Between the shoulder and elbow of our robot arm there are 172 mm to bridge, face to face. Both joints are Ø90 outside, and the link should look continuous with them.

Measure from the shoulder face. There you meet a Ø84 recess, 2 mm deep, with ten M3 threads on a 74 mm circle (18°, then every 36°) and a 3 mm dowel at 180°. At the elbow a ring, Ø80 outside and 20 mm long, is already fixed; it enters your end and has ten radial M4 threads, every 36° from 0°, at 161 mm. The shoulder end is fitted first, while the elbow end is still open.

A two-piece plastic collar, 20 mm wide and 1.5 mm thick, will hide the elbow's screws and needs a Ø3.5 peg hole for each half, at 150° and 330°, 154.5 mm up. Power and data wires run inside. Peak bending is 107 N m. 1,000 a year, for dusty workshops.

The neighbours settle the outside at Ø90 and the elbow end's bore at Ø80, so the wall is 5 mm. I turn it from thick-walled 6061 tube and paint it.

At the shoulder an inner flange, 7 mm thick, takes the ten M3 screws. It leaves a Ø66 opening for the wires, and a long key reaches the screws through the open far end. The flange seats on the recess's floor, and the outer edge stays 0.2 mm clear, so the tube can't rock on two faces.

At the elbow the last 20 mm are turned down to Ø87, so that the collar lies flush. The wall there is 3.5 mm, with ten countersinks that put the M4 heads below the surface. With about a quarter of the section lost to them, 107 N m gives some 8 MPa, far below what 6061 bears. Two Ø3.5 holes take the collar's pegs.

CAD program (CadQuery, mm):

```python
"""Upper arm tube."""

from math import dist
import cadquery as cq

UPPER_ARM = 280

R = 45
BRANCH_X = 54
BEARING_R = 41
SEAT_R = R - 3  # the pilot of every link seat
BOLT_R = BEARING_R - 3
LINK_R = BOLT_R - 1
SEAT_FIT = 0.035
LEAD_IN = 0.5
SEAT_DEPTH = 2
FLANGE_TOP = 5
LINK_ANGLES, DOWEL_ANGLE = range(18, 360, 36), 180
DOWEL_D = 3
DOWEL_HOLE = 5
UPPER_L = UPPER_ARM - 2 * BRANCH_X
UPPER_BORE_R, COLLAR_W, COLLAR_T, COLLAR_SPLITS = 40, 20, 1.5, (60, 240)
COUPLING_Z, COUPLING_ANGLES, COUPLING_SINK, PEG_D, PEG_Z = 11, range(0, 360, 36), 0.3, 3.5, 2.5


def around(r, angles, tool):
    """Copies of a tool, moved out to a radius along x and turned about z to each angle."""
    return [tool.translate((r, 0, 0)).rotate((0, 0, 0), (0, 0, 1), a) for a in angles]


def chamfered(corners):
    """An outline from corners (r, z), or (r, z, chamfer)."""
    points = []
    for k, corner in enumerate(corners):
        if len(corner) == 2:
            points.append(corner)
            continue
        r, z, size = corner
        for other in (corners[k - 1], corners[(k + 1) % len(corners)]):
            share = size / dist((r, z), other[:2])
            points.append((r + (other[0] - r) * share, z + (other[1] - z) * share))
    return points


NECK_R = R - COLLAR_T
HOLE_R, PILOT_R, LENGTH = LINK_R - 4, SEAT_R - SEAT_FIT, UPPER_L - 0.2

# A tube with an inner flange at its link seat
UPPER_PROFILE = [
    (HOLE_R, -SEAT_DEPTH, LEAD_IN),
    (PILOT_R, -SEAT_DEPTH, LEAD_IN),
    (PILOT_R, 0.2),
    (R, 0.2, 0.3),
    (R, UPPER_L - COLLAR_W, 0.3),
    (NECK_R, UPPER_L - COLLAR_W),
    (NECK_R, LENGTH),
    (UPPER_BORE_R, LENGTH, LEAD_IN),
    (UPPER_BORE_R, FLANGE_TOP),
    (HOLE_R, FLANGE_TOP, LEAD_IN),
]

tube = (
    cq.Workplane("XZ")
    .polyline(chamfered(UPPER_PROFILE))
    .close()
    .revolve(360, (0, 0, 0), (0, 1, 0))
)

# the screw and dowel holes of the flange that goes into a link seat
flange = cq.Workplane("XY", origin=(0, 0, -SEAT_DEPTH))
link_screw = flange.circle(3.4 / 2).extrude(FLANGE_TOP + SEAT_DEPTH)
dowel = flange.circle((DOWEL_D + 0.1) / 2).extrude(DOWEL_HOLE)

# countersunk coupling screws and collar pegs, pointing inward through the neck
coupling_z = UPPER_L - COUPLING_Z
coupling_screw = (
    cq.Workplane("YZ", origin=(0, 0, coupling_z))
    .circle(4.3 / 2)
    .extrude(-5)
    .union(
        cq.Workplane(
            obj=cq.Solid.makeCone(1.5, 5.5, 4, cq.Vector(-3, 0, coupling_z), cq.Vector(1, 0, 0))
        )
    )
)
peg = (
    cq.Workplane("YZ", origin=(0, 0, UPPER_L - COLLAR_W + PEG_Z))
    .circle(PEG_D / 2)
    .extrude(-5)
)

for tool in (
    around(LINK_R, LINK_ANGLES, link_screw)
    + around(LINK_R, [DOWEL_ANGLE], dowel)
    + around(NECK_R - COUPLING_SINK, COUPLING_ANGLES, coupling_screw)
    + around(NECK_R, [a + 90 for a in COLLAR_SPLITS], peg)
):
    tube = tube.cut(tool)

result = tube
```
